A battery strap on our quadcopter goes down through one slot in the deck, crosses underneath and comes up through another. Without help the user cannot find the second slot, and the strap's end can catch on the circuit boards below. Design the piece that leads it across.

Datum: the deck's underside, midway between the slots. The slots are 22 long and 3.6 wide, lie parallel, and have their centres at 19 to either side. The webbing is 20 wide. Screw ends stand 7 mm below the deck, so stay above them. Just beyond the slots the arm clamps reach up to the deck, 22.3 to either side of the datum, so end short of them.

A tight strap bears on the deck itself, so your piece carries only the push of threading. It stays in place for the life of the craft. Two per craft, 600 a year.

The job is a closed way from slot to slot in less than 7 mm of height, with hardly any load. A shallow trough, open to the deck and bonded to it, does this and also shuts the slots off from the boards.

Inside it is 41.6 long, which reaches just to the outer edges of both slots, 22 wide like the slots, and 3.5 deep. The ends of the floor curve up with a radius of 3.3, so a strap pushed in blind is turned toward the other slot.

The floor is 1 mm thick, which makes the whole piece 4.5 deep and leaves 2.5 mm to the screw ends. The two long side walls are 2.5 mm thick, because their top edges are the main bonding faces. The end walls are only 1 mm thick, which puts the ends at 21.8 and leaves 0.5 mm to the arm clamps.

It is printed in PA12 powder: the piece is small, and 600 a year do not earn a mould.

The part in CadQuery (millimetres):

```python
"""Strap guide."""

import cadquery as cq

STRAP_Y = 19
STRAP_SLOT = (22, 3.6)
GUIDE_H = 4.5

x, y = STRAP_SLOT[0] / 2, STRAP_Y + STRAP_SLOT[1] / 2

pocket = (
    cq.Workplane("XY", origin=(0, 0, 1 - GUIDE_H))
    .box(2 * x, 2 * y, GUIDE_H - 1, centered=(True, True, False))
    .edges("|X and <Z")
    .fillet(GUIDE_H - 1.2)
)

guide = (
    cq.Workplane("XY", origin=(0, 0, -GUIDE_H))
    .box(2 * (x + 2.5), 2 * (y + 1), GUIDE_H, centered=(True, True, False))
    .edges("|X and <Z")
    .fillet(GUIDE_H - 0.2)
    .cut(pocket)
)

result = guide
```
